A keyboard (430 x 130 mm) and a mouse lie in this part, which slides out over the operator's knees and must bear 60 N of resting hands. It hangs between two ball slides whose faces are 630 mm apart; from its front edge and underside, their M4 threads are 49 and 229 mm back and 24.5 mm up, and each slide is 27 mm high. The drawer's front has a lip that reaches 12 mm back under the tray, and a top lip 47 mm above the tray's underside; the recess wall is 277 mm behind the front edge. A snap-in finger pull with a 90 x 22 mm body sits in the bottom, centred 28 mm back, and the keyboard begins at 41 mm. Yearly need: 120, for an indoor workshop.

What's needed is a shallow, wide tray with upright sides for the slides. I cut it from 1.5 mm DC01 and bend up three edges; the front stays flat, so that it lies on the drawer front's lip and can be spot welded there.

The sides are 42 mm high. They back the whole slide, which reaches 38 mm up, and stay 5 mm under the front's top lip. The tray is 265 mm long, 12 mm short of the recess wall.

The 20 mm rear lip keeps the keyboard from sliding off and stiffens the 630 mm span. If that lip alone took half of the 60 N at its middle, the stress would be 30 x 630 / 4 / (1.5 x 20² / 6) = 47 MPa.

The pull's cut-out ends 2 mm before the keyboard, so its pocket can rise into the tray without touching it. Tray and front are powder coated together.

CAD program (CadQuery, mm):

```python
"""Drawer tray."""

import cadquery as cq

CLEAR = {3: 3.4, 4: 4.5, 5: 5.5, 6: 6.6, 8: 9}
DEPTH = 650
SHEET = 1.5
BEND_R = 1.5
KNEE_W = 650
DRAWER_Z = 656
SLIDE_T = 10
SLIDE_Y = -308
SLIDE_Z = 682
SLIDE_INNER_HOLES = (35, 215)
TRAY_W, TRAY_L, TRAY_H, TRAY_Y, TRAY_Z = KNEE_W - 2 * SLIDE_T, 265, 42, 3 - DEPTH / 2, DRAWER_Z + SHEET
PULL_CUT = (90, 22)
PULL_Y = 28

x = TRAY_W / 2
bend = BEND_R + SHEET  # outside radius

# Floor with its two sides
sides = (
    cq.Workplane("XZ")
    .moveTo(-x, TRAY_H)
    .lineTo(-x, bend)
    .tangentArcPoint((-x + bend, 0), relative=False)
    .lineTo(x - bend, 0)
    .tangentArcPoint((x, bend), relative=False)
    .lineTo(x, TRAY_H)
    .lineTo(x - SHEET, TRAY_H)
    .lineTo(x - SHEET, bend)
    .tangentArcPoint((x - bend, SHEET), relative=False)
    .lineTo(-x + bend, SHEET)
    .tangentArcPoint((-x + SHEET, bend), relative=False)
    .lineTo(-x + SHEET, TRAY_H)
    .close()
    .extrude(-(TRAY_L - 5))
)

# Floor with the back lip
back = (
    cq.Workplane("YZ")
    .moveTo(0, 0)
    .lineTo(TRAY_L - bend, 0)
    .tangentArcPoint((TRAY_L, bend), relative=False)
    .lineTo(TRAY_L, 20)
    .lineTo(TRAY_L - SHEET, 20)
    .lineTo(TRAY_L - SHEET, bend)
    .tangentArcPoint((TRAY_L - bend, SHEET), relative=False)
    .lineTo(0, SHEET)
    .close()
    .extrude(x - 5, both=True)
)

# Slide screw holes through both sides
slide_holes = (
    cq.Workplane("YZ")
    .pushPoints([(SLIDE_Y + y - TRAY_Y, SLIDE_Z - TRAY_Z) for y in SLIDE_INNER_HOLES])
    .circle(CLEAR[4] / 2)
    .extrude(x, both=True)
)

# Finger pull in the floor
pull = (
    cq.Workplane("XY")
    .center(0, PULL_Y)
    .rect(*PULL_CUT)
    .extrude(SHEET)
    .edges("|Z")
    .fillet(2)
)

result = sides.union(back).cut(slide_holes).cut(pull)
```
